A toothed pulley on a reducer's 22 mm output shaft has to line up with another pulley. Measured from the reducer's mounting face, the shaft's 35 mm shoulder ends at 10 mm, and the pulley must start at 17 mm. The shaft's key begins at 17.5 mm. An M8 screw in the shaft's end clamps the pulley back toward the shoulder with up to 10 kN. Design what goes between them; ten a year are enough.

The gap is 17 − 10 = 7 mm, and the clamping force goes straight through it, so the piece is a plain steel ring, 7 mm long. Its length sets the belt's alignment, so both faces are turned square to the bore.

The bore is 22.2 mm, an easy slide on the shaft. It needs no keyway, because the ring ends 0.5 mm before the key begins. The outside is 29 mm, inside the 35 mm shoulder, so the whole face is backed.

All edges have 0.3 mm chamfers, which leave about 225 mm² of face: 10,000 / 225 = 44 MPa, easy for C45. The ring is turned from bar and blackened.

CAD program (build123d, mm):

```python
"""Reducer spacer. Z = 0 is its face against the pulley, 17 mm from the reducer's mounting face; Z runs toward the shoulder."""

from build123d import *

SHEET = 2
GRID = 40
PULLEY_W = 36
PULLEY_GAP = (GRID - PULLEY_W) / 2
MIDDLE_FACE = 36
INPUT_PULLEY_W, INPUT_PULLEY_Z = 34, PULLEY_GAP + PULLEY_W + 2 * SHEET  # the other pulley, with two sheet flanges ahead of it
INPUT_X = MIDDLE_FACE - INPUT_PULLEY_Z - INPUT_PULLEY_W / 2
MAIN_OUT_D = 22
MAIN_SHOULDER = 10
DRIVE_PLATE_T = 12
MAIN_PULLEY_SEAT = DRIVE_PLATE_T - INPUT_X - PULLEY_W / 2


def outline(corners, plane=Plane.XY):
    """A face through corners (u, v) or (u, v, radius)."""
    with BuildSketch(mode=Mode.PRIVATE) as sketch:
        Polygon(*[c[:2] for c in corners], align=None)
        for u, v, radius in (c for c in corners if len(c) == 3):
            fillet(sketch.vertices().sort_by_distance((u, v, 0))[0], radius)
    return plane * sketch.sketch.face()


def turn(corners, mode=Mode.ADD):
    """Revolves corners (diameter, z) or (diameter, z, chamfer) about Z."""
    points, broken = [Vector(c[0] / 2, c[1]) for c in corners], []
    for k, corner in enumerate(corners):
        here, neighbours = points[k], (points[k - 1], points[(k + 1) % len(points)])
        broken += [here + (n - here).normalized() * corner[2] for n in neighbours] if len(corner) == 3 else [here]
    revolve(outline([(p.X, p.Y) for p in broken], Plane.XZ), Axis.Z, mode=mode)


bore = MAIN_OUT_D
length = MAIN_PULLEY_SEAT - MAIN_SHOULDER

inside, outside = bore + 0.2, bore + 7
with BuildPart() as part:
    turn([(inside, 0, 0.3), (outside, 0, 0.3), (outside, length, 0.3), (inside, length, 0.3)])

result = part.part
```
